A magnet rotor for a servo motor turns at up to 4,000 rpm. It needs a ring at each end of its laminated core, 6,000 a year, to pass on the clamping force and to take balance corrections.

- Shaft seat: 50 mm, ground; the ring is bonded there.
- At one end a shaft shoulder 54 mm across stands 6 mm from the core. At the other, a nut 65 mm across presses on the ring.
- The core is 87 mm across. Magnets lie on it out to radius 46.5, and their rows end 0.9 mm short of each core end.
- The stator's bore is 96 mm; stay within 94.
- Each ring must accept a correction of 200 g mm outside the nut.
- The ring must not draw the magnets' flux away at the ends.

Flux is the first concern: a plain steel ring beside the magnets would short them at their ends, so the ring is of non-magnetic stainless steel 304. It is turned from hollow bar, with the bore and the face that meets the core cut in one chucking and the other face then turned parallel to it within 0.02 mm, so that clamping does not tilt the stack.

The 6 mm between shoulder and core sets the thickness. The bore is 50.06 mm, which leaves room for adhesive. The outside is 92 mm: 2 mm clear of the stator all round, and wide enough to cover most of the magnets' ends.

Between the nut and the rim's chamfer 13 mm of face stays free for balancing. A flat-bottomed hole 8 mm across and 4 mm deep at radius 40 removes 1.6 g, or 64 g mm, so four such holes side by side exceed the 200 g mm asked. They are milled: a drill's point would reach 2.4 mm deeper, through the ring and into the core. All edges are chamfered 0.5 mm.

The model, in CadQuery:

```python
"""Balance ring."""

import cadquery as cq

BOND = 0.06  # room for adhesive
LEAD_IN = 0.5
CORE_BORE = 50
BALANCE_D, BALANCE_T = 92, 6

result = (
    cq.Workplane("XY")
    .circle(BALANCE_D / 2)
    .circle((CORE_BORE + BOND) / 2)
    .extrude(BALANCE_T)
    .faces("<Z or >Z")
    .edges()
    .chamfer(LEAD_IN)
)
```
